- Keeps walls and furniture out of one rotor of a toy quadcopter. It must cover the straight-ahead and sideways directions of the craft, which lie 37° to one side and 53° to the other of this part's outboard axis.
- Quantity: 480,000 a year.
- Datum: rotor axis, at the top of the deck it stands on.
- A round tower rises through the deck, 8.7 mm in radius at its foot and 8.5 mm at 7 mm up. A motor hump of 8 mm radius stands 10.5 mm inboard.
- The deck offers a pilot hole for a 1.4 mm screw 11.6 mm outboard, and two 1.95 mm holes 2 mm outboard and 12.6 mm to either side.
- Blades sweep a radius of 67.6 mm, no lower than 18 mm up, and no lower than 23 mm beyond 59 mm radius.
- Load: the 141 g craft hits a wall at 1 m/s, 70 mJ. Nothing may touch the blades.
- The user fits it with a small screwdriver.

A guard that stops 70 mJ has to give way softly and come back, so I use PP rods, moulded in one piece with their mount. The arc spans 124°, which covers both wall directions with some overlap. It runs level at 80.5 mm radius, about 11 mm outside the tips.

Four spokes, 2.8 mm wide and 7 mm thick square to their run, lie low under the blades and bend up only near the tips. They meet the arc 30° to each side and at its two ends. The arc is 3.2 x 3.8 mm throughout. Long balls of 5 x 16 mm round its ends, so no sharp tip faces a hand; they stay 10 mm outside the tips, and are slim enough to need no core.

A collar wraps 240° of the tower, two pegs stop it turning, and one screw holds it down. The collar is 2.7 mm thick and 8.5 mm high, because a struck spoke twists it.

The ends have spokes of their own because free ends that rise to balls level with the blades would take 5 mJ at best: a ball would touch the blades after about 5 mm, and push back with less than 0.4 N/mm. A wall met sideways would touch it first, and the guard would miss the 70 mJ target by at least 65 mJ. The spokes are 7 mm thick because at 4.8 mm the arc beside a spoke would take 65 mJ, and miss the target by 5 mJ.

All this adds about 14 g to the craft and makes the blow 78 mJ. A spoke's section has 61 mm⁴, it bends over about 65 mm, and the arc lies 17 mm above its middle. With PP at 1,500 N/mm², one spoke alone pushes back with 1,500 x 61 / (17² x 65) = 4.9 N/mm, and takes the blow in √(2 x 78 / 4.9) = 5.6 mm of the gap. At the arc's middle, two spokes behind an arc of about 5 N/mm give 3.3 N/mm together, and take it in √(2 x 78 / 3.3) = 7 mm. A struck spoke also lifts, but stays about 5 mm below the blades. These are estimates, and the guard needs a test at its middle, beside a spoke and at its ends.

The model, in build123d:

```python
"""Guard. The origin lies on the rotor axis, 80 mm below the top of the deck; x points outboard and z up."""

import math
from bisect import bisect
from itertools import accumulate
from build123d import *

SKIN = 0.7  # upper shell
DRAFT = 1
CLEAR_D = 1.6
DECK = 80
TOWER = [(8.7, DECK - SKIN), (8.5, 87), (7.9, 87.3), (7.3, 91), (5.9, 91.3), (5.2, 94)]  # radius, height
GUARD_SPAN = 62
GUARD_R, GUARD_Z = 80.5, 98.3  # radius and height of the arc's underside
ARC = (3.2, 3.8)  # width and height
SPOKE_W, SPOKE_T = 2.8, 7  # width, and thickness square to the run
BALL_D, BALL_H = 5, 16  # these round the arc's ends
SPOKES = [(30, (8, 4.6)), (GUARD_SPAN, (0.6, 10.3))]  # where they meet the arc, and their roots in the collar; both are equally long
SPOKE = [(along, DECK + SPOKE_T / 2) for along in (0, 20, 40, 52, 62)] + [(71.2, 95.5)]  # along, height of the middle
COLLAR_R, COLLAR_TOP, COLLAR_SPAN = 11.6, 88.5, 120
GUARD_BOSS_X, GUARD_BOSS_D, GUARD_SEAT = 11.6, 5, DECK + 1.2
PEG_X, PEG_Y, PEG_D, PEG_L = 2, 12.6, 1.8, 2


def cone(x, y, z, d, to, draft=0.6):
    """A boss or pin that is d across at height z, and widens by its draft toward the height to."""
    return Solid.make_cone(d / 2, d / 2 + abs(to - z) * math.tan(math.radians(draft)), abs(to - z), Plane((x, y, z), z_dir=(0, 0, to - z)))


def pin(x, y, z, d, to):
    return Solid.make_cylinder(d / 2, abs(to - z), Plane((x, y, z), z_dir=(0, 0, to - z)))


def faired(rows, count):
    """count rows at even steps along a fair curve that begins and ends on the given rows and is drawn toward the others."""
    rows = [tuple(2 * a - b for a, b in zip(rows[0], rows[1])), *rows, tuple(2 * a - b for a, b in zip(rows[-1], rows[-2]))]
    weights = lambda t: ((1 - t) ** 3, 3 * t ** 3 - 6 * t * t + 4, -3 * t ** 3 + 3 * t * t + 3 * t + 1, t ** 3)
    fine = [tuple(sum(w * v for w, v in zip(weights(k / 50), column)) / 6 for column in zip(*rows[i:i + 4]))
            for i in range(len(rows) - 3) for k in range(50)] + [rows[-2]]
    run = [0, *accumulate(math.dist(a, b) for a, b in zip(fine, fine[1:]))]
    spots = [(min(bisect(run, s), len(run) - 1), s) for s in (run[-1] * k / (count - 1) for k in range(count))]
    return [tuple(b + (a - b) * (run[i] - s) / (run[i] - run[i - 1]) for a, b in zip(fine[i - 1], fine[i])) for i, s in spots]


def on_arc(turn):
    """The middle of the underside of the guard's arc, so many degrees from its middle."""
    return Vector(GUARD_R, 0, GUARD_Z).rotate(Axis.Z, turn)


def arc_stations(count=13):
    """Along the guard's arc: the middle of its underside, the way across it, its width and its height."""
    turns = [GUARD_SPAN * (2 * k / (count - 1) - 1) for k in range(count)]
    return [(on_arc(turn), Vector(1, 0).rotate(Axis.Z, turn), *ARC) for turn in turns]


def spoke_stations(turn, root):
    """The same along a spoke. Its upright height grows with its slope, so that it stays equally thick up the bend."""
    root, end, rows = Vector(*root), on_arc(turn), faired(SPOKE, 25)
    way = (Vector(end.X, end.Y) - root).normalized()
    heights = [SPOKE_T * math.dist(a, b) / (b[0] - a[0]) for a, b in zip(rows[:1] + rows, rows[1:] + rows[-1:])]
    return [(root + way * along + Vector(0, 0, middle - height / 2), Vector(0, 0, 1).cross(way), SPOKE_W, height)
            for (along, middle), height in zip(rows, heights)]


def rod(stations):
    """A solid, round-backed rod."""
    sections, up = [], Vector(0, 0, 1)
    for at, across, width, height in stations:
        flank = [(1.02, 0), (0.98, 0.45 * height), (0.68, 0.86 * height)]
        points = [at + across * width / 2 * a + up * z for a, z in flank + [(0, height)] + [(-a, z) for a, z in flank[::-1]]]
        sections.append(Wire([Edge.make_spline(points, parameters=[0, 1.2, 2.3, 3.3, 4.3, 5.4, 6.6]), Edge.make_line(points[-1], points[0])]))
    return Solid.make_loft(sections)


def ball_centres():
    """Level with the spokes' ends, so that the balls cover these and the arc's."""
    return [on_arc(s * GUARD_SPAN) + Vector(0, 0, SPOKE[-1][1] - GUARD_Z) for s in (1, -1)]


def guard_body():
    spokes, inner = [rod(spoke_stations(*spoke)) for spoke in SPOKES], TOWER[0][0] + 0.15
    with BuildPart() as ball:
        with BuildSketch(Plane.XZ):
            Ellipse(BALL_D / 2, BALL_H / 2)
            split(bisect_by=Plane.YZ)
        revolve(axis=Axis.Z)
    with BuildPart() as guard:
        with BuildSketch(Plane.XZ.rotated((0, 0, -COLLAR_SPAN))) as collar:
            Polygon((inner, DECK), (COLLAR_R, DECK), (COLLAR_R - 0.15, COLLAR_TOP), (inner - 0.1, COLLAR_TOP), align=None)
            fillet(collar.vertices().group_by(Axis.Y)[-1].sort_by(Axis.X)[-1], 0.9)
        revolve(axis=Axis.Z, revolution_arc=2 * COLLAR_SPAN)
        add(cone(GUARD_BOSS_X, 0, COLLAR_TOP - 0.5, GUARD_BOSS_D, DECK, DRAFT))
        add([half for spoke in spokes for half in (spoke, spoke.mirror(Plane.XZ))])
        add(rod(arc_stations()))
        with Locations(*ball_centres()):
            add(ball.part)
        add([pin(PEG_X, s * PEG_Y, DECK + 1, PEG_D, DECK - PEG_L) for s in (1, -1)])
        add(cone(0, 0, COLLAR_TOP + 1, 2 * inner - 0.2, DECK - 1, DRAFT), mode=Mode.SUBTRACT)
        add([cone(GUARD_BOSS_X, 0, GUARD_SEAT, 3.1, COLLAR_TOP + 1), pin(GUARD_BOSS_X, 0, DECK - 1, CLEAR_D, COLLAR_TOP)], mode=Mode.SUBTRACT)
    return guard.part


result = guard_body()
```
